Eight of these stand round the edge of a robot's base and hold its outer covers: a steel skirt below and a plastic shell above. 400 are needed a year.

Datum: x = 0 is the skirt's inner face, with x pointing into the robot; z is from the ground.
- Base plate: 5 mm steel, top at z = 30, which can be tapped M5.
- Skirt: M5 screws from outside at z = 80 and 190.
- Shell: M5 screw from above at x = 28. Its underside is flat at z = 264.2 from x = 21 inward; outward of that it rounds off into a slope of about 45°, down to z = 248.6 at x = 0.
- With the shell off, a straight driver from above must reach the screws that hold the post down.
- Load: the covers' weight and knocks from trolleys.
- Indoors, dry.

One strip can reach all three neighbours: foot on the base plate, back against the skirt, head under the shell. I take 5 mm S235, 30 wide, laser-cut and bent three times with a 5 mm inside radius.

The first bend is 90° at the foot. The other two are 45° each, so that the strip follows the shell's slope about 2 mm inside it and ends flat at z = 264.2.

The strip's thickness lets it carry its own M5 threads, two for the skirt and one for the shell, so no loose nuts are needed behind closed covers.

The head ends at x = 40, but the foot runs on to 70. Its two 5.5 mm holes are at 49 and 62. An M5 cap head is 8.5 across, so even the nearer screw lies almost 5 mm clear of the head, and the driver comes straight down. Powder coating protects the post.

The part in CadQuery (millimetres):

```python
"""Cover post. Carries the skirt on its back and the shell on its head; x points into the base."""

import math
import cadquery as cq

CLEARANCE = {3: 3.4, 4: 4.5, 5: 5.5, 6: 6.6, 8: 9, 10: 11}  # ISO 273 medium
SKIRT_SCREW_Z = (80, 190)
SHELL_T = 2.8
SHELL_Z1 = 267
PLATE = 5
FLOOR_Z = 25
FLOOR_TOP = FLOOR_Z + PLATE
POST_W, POST_T, POST_R, POST_FOOT, POST_KNEE_Z, POST_REACH, POST_SCREW = 30, 5, 5, 70, 245, 40, 28
POST_FOOT_SCREWS = (49, 62)


def bend(body, corners, radius):
    """Rounds the edges that run along y through the (x, z) corners."""
    edges = [body.edges(cq.selectors.NearestToPointSelector((x, 0, z))).val() for x, z in corners]
    return body.newObject(edges).fillet(radius)


POST_TOP = SHELL_Z1 - SHELL_T
MITRE = POST_T / 2 * math.tan(math.radians(22.5))  # shift of a 45 degree corner from the middle line to a face
HEAD_X = POST_TOP - POST_KNEE_Z
OUTER = [(0, FLOOR_TOP), (0, POST_KNEE_Z + MITRE), (HEAD_X - MITRE, POST_TOP)]
INNER = [(POST_T, FLOOR_TOP + POST_T), (POST_T, POST_KNEE_Z - MITRE), (HEAD_X + MITRE, POST_TOP - POST_T)]

post = (
    cq.Workplane("XZ")
    .polyline([(POST_FOOT, FLOOR_TOP), *OUTER, (POST_REACH, POST_TOP),
               (POST_REACH, POST_TOP - POST_T), *reversed(INNER), (POST_FOOT, FLOOR_TOP + POST_T)])
    .close()
    .extrude(POST_W / 2, both=True)
)
post = bend(post, INNER, POST_R)
post = bend(post, OUTER, POST_R + POST_T)

result = (
    post
    .copyWorkplane(cq.Workplane("ZY"))
    .pushPoints([(z, 0) for z in SKIRT_SCREW_Z])
    .hole(5, POST_T)
    .copyWorkplane(cq.Workplane("XY", origin=(0, 0, POST_TOP)))
    .pushPoints([(POST_SCREW, 0)])
    .hole(5, POST_T)
    .copyWorkplane(cq.Workplane("XY", origin=(0, 0, FLOOR_TOP + POST_T)))
    .pushPoints([(x, 0) for x in POST_FOOT_SCREWS])
    .hole(CLEARANCE[5], POST_T)
)
```
